Below the rear door of a driverless truck, a strip closes the foot of the doorway and joins the two ends of a 1.9 mm sheet body. In mm from the truck's centre line, mast front and floor: the body's ends are at x = 240, ±347; from there its outer face slopes inward at 24°, rounds the corner at 130 radius and runs straight across at x = 372. The base plate's top is at 107. The door's lower edge is at 141, and its two lower hooks hang on the strip's upper edge at 175, at ±190; the door weighs about 10 kg. A safety scanner behind the strip, at x = 327 and 141 to one side, looks out 123 above the floor and needs 8 free above and below its beam, from −70 to 198. The yearly quantity is 200.

The strip has to look like part of the body, so it uses the body's own 1.9 mm gauge in DC01. Welded edge to edge, the seams can then be ground flush. As a separate piece it is only 67 mm high and easy to roll to the 130 mm corners; the doorway above can stay open right across.

It starts 1.5 mm above the base plate, so that it doesn't rest there, and ends at 175 mm. The door overlaps it by 34 mm, and the plain upper edge takes the hooks.

The scanner gets a notch from the lower edge up to 131 mm, 268 mm long. A notch open at the bottom leaves no bar under the beam and can be reached with a cloth. It stays on the straight part, which ends 204 mm from the centre line, so rolling doesn't distort it. Above it 44 mm of sheet remain to carry the door.

The part in build123d (millimetres):

```python
"""Door sill."""

import math
from build123d import *

T2 = 1.9
T32 = 31.75
DECK_Z = 75
DECK_TOP = DECK_Z + T32
COVER_Z = DECK_TOP + 1.5  # the covers hang on the rails, clear of the deck
FACET = 24  # plan angle of the flanks of base and body
SCAN_SLIT = 16
BODY_HALF = 362
BODY_CREASE = 206
BODY_REAR = 372
BODY_R = 130
DOOR_Z = 141
DOOR_START = 3
DOOR_LAP = 34
SCANNER_Z = 191
SCAN_BELOW = 68
SILL_NOTCH = (-70, 198)  # the rear scanner looks out here, and is wiped through it


def sin(a):
    return math.sin(math.radians(a))


def cos(a):
    return math.cos(math.radians(a))


def tan(a):
    return math.tan(math.radians(a))


def mirrored(half):
    """An outline from its half at +y."""
    return [(x, -y, *r) for x, y, *r in half] + half[::-1]


def outline(*points):
    """A closed sketch through (x, y) or (x, y, corner radius)."""
    corners = []
    for before, point, after in zip(points[-1:] + points, points, points[1:] + points[:1]):
        p, r = Vector(point[:2]), point[2] if len(point) > 2 else 0
        a, b = (Vector(before[:2]) - p).normalized(), (Vector(after[:2]) - p).normalized()
        half = a.get_angle(b) / 2
        corners.append((p + a * (r / tan(half)), p + (a + b).normalized() * (r / sin(half) - r), p + b * (r / tan(half))) if r else (p, None, p))
    with BuildSketch() as sketch:
        with BuildLine():
            for (start, middle, end), (following, _, _) in zip(corners, corners[1:] + corners[:1]):
                if middle is not None:
                    ThreePointArc(start, middle, end)
                if (following - end).length > 1e-6:
                    Line(end, following)
        make_face()
    face = sketch.faces()[0]
    return face if face.normal_at().Z > 0 else -face


def rectangle(x0, x1, y0, y1, r=0):
    return outline((x0, y0, r), (x1, y0, r), (x1, y1, r), (x0, y1, r))


def bent(t, *path):
    """The section of a bent sheet: path is one face, (x, y, inner radius) at each bend, and the metal lies to its left."""
    ways = [(Vector(b[:2]) - Vector(a[:2])).normalized() for a, b in zip(path, path[1:])]
    near, far = [], []
    for point, a, b in zip(path, ways[:1] + ways, ways + ways[-1:]):
        shift = Vector(-a.Y - b.Y, a.X + b.X) * (t / (1 + a.dot(b)))
        radii = (0, 0) if len(point) < 3 else (point[2] + t, point[2]) if a.cross(b).Z > 0 else (point[2], point[2] + t)
        near.append((*point[:2], radii[0]))
        far.append((point[0] + shift.X, point[1] + shift.Y, radii[1]))
    return outline(*near, *far[::-1])


def flank(half, crease, rear, r, inset=0):
    """The plan of base or body, inset: its crease, the corner behind it, and the middle of that corner's round."""
    corner = half - (rear - crease) * tan(FACET)
    return (crease - inset * tan(FACET / 2), half - inset), (rear - inset, corner - inset * tan(45 - FACET / 2)), (rear - r, corner - r * tan(45 - FACET / 2))


def body_path(inset, start):
    """The far half of the body's plan, for mirrored: from start, a length along the flank, to the corner behind it."""
    (x, y), corner, _ = flank(BODY_HALF, BODY_CREASE, BODY_REAR, BODY_R, inset)
    return [(x + start * cos(FACET), y - start * sin(FACET)), corner]


start, corner = body_path(0, DOOR_START + DOOR_LAP)
with BuildPart() as sill:
    extrude(Plane.XY.offset(COVER_Z) * bent(T2, *mirrored([start, (*corner, BODY_R - T2)])), DOOR_Z + DOOR_LAP - COVER_Z)
    extrude(Plane.YZ.offset(BODY_REAR) * rectangle(*SILL_NOTCH, DECK_Z, SCANNER_Z - SCAN_BELOW + SCAN_SLIT / 2, 5), -T2, mode=Mode.SUBTRACT)

result = sill.part
```
